- Covers the screws of a robot arm coupling, and gives way when a fitter needs them.
- Measure along the axis from the coupling's mating face.
- The turning flange ends at 3.0. Its screw heads stand on it up to 6.3 and reach out to 108.1 mm across.
- The fixed housing begins at 6.85. Its bore is 112 mm, free as far as a shaft seal at 12.35.
- The gap from 3.0 to 6.85 must be bridged, yet open fully for an open spanner, without parting the joint.
- A stretched rubber ring will sit round this part.
- Flange and housing turn against each other at up to 30 rpm, unlubricated.
- 4,500 a year.

The free bore behind the gap is 5.5 mm deep, so the cover can be a plain ring that slides back into the housing. At 4.35 mm long it disappears completely. In service it bridges the gap and still reaches 0.6 mm into the housing.

Bore and outside follow from the neighbours. 108.8 mm clears the screw heads by 0.35 mm, and 111.5 mm leaves 0.25 mm to the housing. The wall is 1.35 mm, enough to back the rubber ring.

It floats between two parts that turn against each other, so it may rub on either. I turn it from PTFE, which runs dry at this low speed (π × 111.5 mm × 0.5 /s = 0.18 m/s) and won't score the aluminium.

The model, in OpenSCAD:

```openscad
// Large slide ring, drawn where it stands in the joint: the coupling's mating face is at z = -65.35, and z runs from there into the housing.

$fn = 360;

face = -65.35;  // output face
mouth = -58.5;  // the housing's end
flange_t = 3;  // output flange
slide = [108.8, 111.5];  // slide ring: bore, outside

eps = 0.01;

module ring(bore, d, z0, z1) {
    translate([0, 0, z0])
        difference() {
            cylinder(d = d, h = z1 - z0);
            translate([0, 0, -eps])
                cylinder(d = bore, h = z1 - z0 + 2 * eps);
        }
}

// Covers the coupling screws, and slides back into the housing to let a spanner at them.
module slide_ring() {
    ring(slide[0], slide[1], face + flange_t + 0.1, mouth + 0.6);
}

slide_ring();
```
